- Job: hangs a stage spotlight of about 12 kg from a steel pipe and lets it pan.
- Datum: the pan axis, at the underside of the hanger pin's head, which rests on this part. Up is positive.
- Hanger pin: 16.8 mm shank below the datum; head 22 mm across and 5 mm high above it. A groove 7 mm wide and 14 mm in diameter is centred at −15.
- An M6 × 20 square-head screw enters that groove from the side and locks pan.
- Pipes: 33.4 to 60.3 mm outside. Their centres should lie within 15 mm of the pan axis, so that the lamp hangs plumb.
- An M12 × 80 square-head screw grips the pipe. Its last 5.3 mm under the head has no full thread.
- Load: 15 N m on that screw, which is 6.2 kN.
- The yoke's bar turns below, with its top at −59.
- Indoors, warm. 1,500 a year.

The screw force, not the lamp's weight, sizes this piece. It is sand-cast in ductile iron, parted on its middle plane with 2 degrees of draft to each side (1 degree on the end faces of the hub and of the pipe screw's boss, 4 degrees on the pan screw's boss), then drilled, tapped and painted.

The hook is 24 mm wide, with teeth on its top and back, so each pipe seats on both. The screw points at 45 degrees into the hook's corner. At the foot of the back, 6.2 kN acts on a 43 mm lever. A plain 24 × 12 mm section would see about 470 MPa, so a rib 13 mm wide and 20 mm deep runs behind it and brings that section to about 110 MPa.

On the smallest pipe the screw goes in 78 of its 80 mm. A 13 mm counterbore, 5.5 mm deep, takes the run-out and leaves about 15 mm of thread. The lip reaches about 5 mm below the teeth and keeps a loose clamp on its pipe. The hub is 30 mm high, with a 17 mm bore for the pin.

The model, in FreeCAD:

```python
"""Clamp body. z = 0 lies 43 mm below the datum, which is the top of the hub."""

import FreeCAD as App
import Part
from FreeCAD import Vector
from math import copysign, radians, tan

DRAFT = 2
HANGER_D = 17
HUB_D, HUB_FROM, HUB_TO, PAN_SCREW_Z, PAN_BOSS = 38, 13, 43, 28, 22
HOOK_W, HOOK_Y, HOOK_Z, HOOK_T, HOOK_BACK, TOOTH_PITCH = 24, 30, 117, 9, 12, 6  # for 33 to 60 mm pipe
HOOK_REACH, HOOK_LIP = 54, 7  # the lip keeps the loose clamp on its pipe, and lets the largest pipe seat in the teeth
HOOK_RIB, RIB_DEPTH, RIB_ROOT_R = 13, 20, 1.5  # bears 15 N m on the pipe bolt
NUT_D, NUT_L, NUT_Y = 24, 21, -55  # boss of the pipe bolt, which aims at the hook's corner
RELIEF_D = 13
RELIEF_L = 5.5
PIPE_BOLT_AXIS = Vector(0, NUT_Y, NUT_Y + HOOK_Z - HOOK_Y), Vector(0, 1, 1)  # origin, direction
PAN_SCREW_AXIS = Vector(0, 0, PAN_SCREW_Z), Vector(-1, 0, 0)


def clamp_casting():
    """Parted at x = 0, with draft to both sides."""
    back, top, tip = HOOK_Y + HOOK_BACK, HOOK_Z + HOOK_T, HOOK_Y - HOOK_REACH
    hook = {(8, 38): 0, (HOOK_Y, 62): 28, (HOOK_Y, HOOK_Z): 14, (tip + 15, HOOK_Z): 12, (tip + 3, HOOK_Z - HOOK_LIP): 2.5,
            (tip - 1, HOOK_Z - 2): 3, (tip + 14, top): 17, (back, top): 23, (back, 50): 30, (11, 19): 0}  # corner: radius
    rib = {(8, 34): 0, (back - 3, 54): 17, (back - 3, top - 3): 20, (tip + 17, top - 5): 0, (tip + 25, top + 6): 8,
           (back + RIB_DEPTH, top + 6): 40, (back + RIB_DEPTH, 44): 30, (35, HUB_FROM + 1): 20, (8, HUB_FROM + 1): 0}
    web = {(-8, HUB_TO - 1): 0, (-8, HUB_FROM + 2): 0, (NUT_Y + 22, HUB_FROM + 2): 10, (NUT_Y + 8, 28): 0, (NUT_Y + 17, HUB_TO - 3): 0}
    teeth = [(HOOK_Y + 1, HOOK_Z - n * TOOTH_PITCH) for n in range(3, 8)] + [(HOOK_Y - n * TOOTH_PITCH, HOOK_Z + 1) for n in range(3, 6)]

    half = drafted_half(hook, HOOK_W).fuse(drafted_half(rib, HOOK_RIB)).fuse(drafted_half(web, 21))
    tooth_end_r = 2.4 - HOOK_W / 2 * tan(radians(DRAFT))
    half = half.fuse([Part.makeCone(2.4, tooth_end_r, HOOK_W / 2, Vector(0, y, z), Vector(1, 0, 0)) for y, z in teeth])
    half = half.removeSplitter()
    clamp = half.fuse(half.mirror(Vector(0, 0, 0), Vector(1, 0, 0))).removeSplitter()

    hub = drafted_boss(HUB_D, HUB_TO - HUB_FROM).translated(Vector(0, 0, HUB_FROM))
    nut_boss = drafted_boss(NUT_D, NUT_L)
    origin, direction = PIPE_BOLT_AXIS
    nut_boss.Placement = App.Placement(origin, App.Rotation(Vector(0, 0, 1), direction))
    pan_boss = Part.makeCone(8.5, 8.5 - PAN_BOSS * tan(radians(2 * DRAFT)), PAN_BOSS, *PAN_SCREW_AXIS)
    clamp = clamp.fuse(hub).fuse(nut_boss).fuse(pan_boss).removeSplitter()

    def at_rib_root(edge):
        """Where the sides of the rib meet the back of the hook and the hub."""
        c = edge.CenterOfMass
        return abs(abs(c.x) - HOOK_RIB / 2) < 0.01 and c.y < back and HUB_FROM + 5 < c.z < top

    sides = [face for face in clamp.Faces if isinstance(face.Surface, Part.Plane) and abs(face.Surface.Axis.x) > 0.9999]
    return clamp.makeFillet(RIB_ROOT_R, [edge for face in sides for edge in face.Edges if at_rib_root(edge)])


def drafted_half(corners, width):
    """The half at +x of a profile that narrows away from x = 0."""
    return Part.makeLoft([outline(corners, 0), outline(corners, width / 2)], True, True)


def outline(corners, x):
    """The profile at x, drawn in by the draft. Its corners run clockwise from a sharp one."""
    inset = x * tan(radians(DRAFT))
    points = [complex(*corner) for corner in corners]
    edges = []
    for n, (point, radius) in enumerate(zip(points, corners.values())):
        before, after = point - points[n - 1], points[(n + 1) % len(points)] - point
        before, after = before / abs(before), after / abs(after)
        turn = after / before
        tan_half = -turn.imag / (1 + turn.real)  # positive at outer corners
        if radius:
            length = radius * abs(tan_half)
            start = point - before * (length + 1j * inset)
            end = point + after * (length - 1j * inset)
            centre = point - before * (length + 1j * copysign(radius, tan_half))
            middle = centre + (point - centre) / abs(point - centre) * abs(start - centre)
            start, middle, end = [Vector(x, p.real, p.imag) for p in (start, middle, end)]
            edges.append(Part.LineSegment(here, start).toShape())
            edges.append(Part.Arc(start, middle, end).toShape())
            here = end
        else:
            corner = point - before * inset * (tan_half + 1j)
            corner = Vector(x, corner.real, corner.imag)
            if n:
                edges.append(Part.LineSegment(here, corner).toShape())
            else:
                first = corner
            here = corner
    edges.append(Part.LineSegment(here, first).toShape())
    return Part.Wire(edges)


def drafted_boss(d, length):
    drop = d * tan(radians(DRAFT / 2))
    corners = [(-d, drop), (0, 0), (d, drop), (d, length - drop), (0, length), (-d, length - drop), (-d, drop)]
    profile = Part.makePolygon([Vector(x, -d, z) for x, z in corners])
    ends = Part.Face(profile).extrude(Vector(0, 2 * d, 0))
    return Part.makeCylinder(d / 2, length).common(ends)


result = (
    clamp_casting()
    .cut(Part.makeCylinder(HANGER_D / 2, HUB_TO + 1))
    .cut(Part.makeCylinder(6, NUT_L + 1, *PIPE_BOLT_AXIS))
    .cut(Part.makeCylinder(RELIEF_D / 2, RELIEF_L, *PIPE_BOLT_AXIS))
    .cut(Part.makeCylinder(3, PAN_BOSS, *PAN_SCREW_AXIS))
)
Part.show(result)
```
